We need a plate that holds down the suspension springs of one driven wheel and steadies the tops of its guide rods. There are two a robot, 2,000 a year.

Positions are from the robot's middle, x to the side and y fore and aft. Two rods of 10 mm, with M6 threads in their tops, stand at x 148, y ±65. Two posts stand at x 175, y ±121, each with a 14 mm spigot above a shoulder. Rod tops and shoulders are level.

A coil spring 21 mm in outside diameter surrounds each rod and pushes up with 35 N, or 41 N when the wheel is right up. The wheel's upper stop also strikes here, close round the rod. The wheel's overhang and side forces pull each rod top sideways with up to 30 N, which the posts should take.

A sheet wall stands at x 163.5 between y −67.5 and 67.5. Above the shoulders there are 10 mm up to the plastic shell.

One flat piece can do both jobs, because rods and posts end at the same height. I run a band from post to rod, along to the other rod and out to the other post. It is laser cut from 4 mm mild steel and zinc plated; no bends are needed.

The band is 24 mm wide, so the 21 mm springs bear on it all round. Its inner run is centred on x 148 and reaches x 160, which clears the sheet wall by 3.5 mm; at the two bends the gap is smaller. The two corners are rounded on a 24 mm radius along the middle line.

Holes of 6.6 mm take an M6 screw into each rod. Spring and stop push right beside that screw, so their force goes straight into the rod and hardly bends the plate. Holes of 14.3 mm drop over the posts' spigots. The sideways pull then runs along the plate's own plane, where a 24 x 4 mm band is stiff.

The part in CadQuery (millimetres):

```python
"""Pressure plate. Holds down two springs, and ties their rods to two posts.

z = 0 is the floor under the robot; rod tops and shoulders lie at PRESSURE_Z.
"""

import cadquery as cq

POST_AT = (175, 121)
MOTOR_X = 145
BRACKET_T = 6
ROD_X = MOTOR_X + BRACKET_T / 2
ROD_Y = 65
PRESSURE_Z, PRESSURE_T, PRESSURE_W = 124, 4, 24
POST_SPIGOT = 14
CLEAR = {3: 3.4, 4: 4.5, 5: 5.5, 6: 6.6}

path = [(POST_AT[0], -POST_AT[1]), (ROD_X, -ROD_Y), (ROD_X, ROD_Y), POST_AT]
centreline = cq.Wire.makePolygon(
    [cq.Vector(x, y, PRESSURE_Z) for x, y in path]
).fillet(PRESSURE_W)

plate = (
    cq.Workplane("XY", origin=(0, 0, PRESSURE_Z))
    .newObject([centreline])
    .toPending()
    .offset2D(PRESSURE_W / 2)
    .extrude(PRESSURE_T)
)
for (x, y), d in ((POST_AT, POST_SPIGOT + 0.3), ((ROD_X, ROD_Y), CLEAR[6])):
    plate = (
        plate.faces(">Z")
        .workplane(origin=(0, 0, 0))
        .pushPoints([(x, y), (x, -y)])
        .hole(d)
    )

result = plate
```
